A scrubbing deck hangs from an electric actuator that passes down through an opening in a robot's steel base plate. Needed: the support for the actuator's upper pin.

- Datum: top of the base plate, at the front edge of the opening.
- The pin is 10 mm thick and lies across the machine, 210 mm up and 35 mm behind the datum.
- The actuator's fork has a slot 8.6 mm wide, open at the top, front and rear. The slot ends 16 mm below the pin.
- Below the fork, the actuator's case reaches 20 mm ahead of the pin.
- An upright panel stands 63 mm ahead of the datum.
- The actuator pulls down with up to 900 N.
- The actuator is put on from the rear.
- 500 a year.

The pin hangs over the opening, but the only footing is ahead of it. That calls for a hook: a post on the plate with an arm reaching back. One piece of 8 mm S235, laser-cut, does this and enters the fork's 8.6 mm slot directly.

The foot is 40 mm long and starts 6 mm ahead of the opening, so there is room to weld it. The post stands 41 mm ahead of the pin, 21 mm clear of the case. The nose ends 13 mm below the pin, 3 mm short of the slot's end.

The post is weakest just under the arm, where it is 32 mm wide. There 900 N at 57 mm gives 37.6 MPa in bending and 3.5 MPa in compression, 41 MPa in all. The 10.2 mm eye is drilled, which gives the pin a smoother bore than a laser cut.

The model, in FreeCAD:

```python
"""Gallows. x runs forward and z up from the floor under the drive axle; the brief's datum is at x = 497, z = 290."""

import math

import FreeCAD as App
import Part
from FreeCAD import Vector

Y = Vector(0, 1, 0)


def path(corners, y):
    """Closed outline through corners (x, z) at y, rounded where a corner is (x, z, radius)."""
    n, edges, ends = len(corners), [], []
    p = [Vector(c[0], y, c[1]) for c in corners]
    for k, corner in enumerate(corners):
        if len(corner) < 3 or not corner[2]:
            ends.append((p[k], None, p[k]))
            continue
        a, b = (p[k - 1] - p[k]).normalize(), (p[(k + 1) % n] - p[k]).normalize()
        half = a.getAngle(b) / 2
        run = corner[2] / math.tan(half)
        middle = p[k] + (a + b).normalize() * (corner[2] * (1 / math.sin(half) - 1))
        ends.append((p[k] + a * run, middle, p[k] + b * run))
    for k, (a, middle, b) in enumerate(ends):
        if middle is not None:
            edges.append(Part.Arc(a, middle, b).toShape())
        following = ends[(k + 1) % n][0]
        if (following - b).Length > 1e-6:
            edges.append(Part.LineSegment(b, following).toShape())
    return Part.Wire(edges)


def side(corners, y0, y1):
    """Extrudes an outline in x and z."""
    return Part.Face(path(corners, y0)).extrude(Y * (y1 - y0))


PLATE_Z = 290
STEEL_T = 8
DECK_AT = (345, -65)
LIFT_X, LIFT_Z = 117, (226, 500)  # the actuator's two pins
PIN_D = 10


def upright(corners, bores=(), t=STEEL_T):
    """A flat piece that stands in x and z, t thick about y = 0; bores are (d, x, z)."""
    plate = side(corners, -t / 2, t / 2)
    for d, x, z in bores:
        plate = plate.cut(Part.makeCylinder(d / 2, t, Vector(x, -t / 2, z), Y))
    return plate


x, z = DECK_AT[0] + LIFT_X, LIFT_Z[1]

result = upright([(x + 41, PLATE_Z), (x + 81, PLATE_Z), (x + 71, z + 32, 25), (x - 13, z + 14, 11), (x - 13, z - 13, 11), (x + 41, z - 13, 8)], [(PIN_D + 0.2, x, z)])
Part.show(result)
```
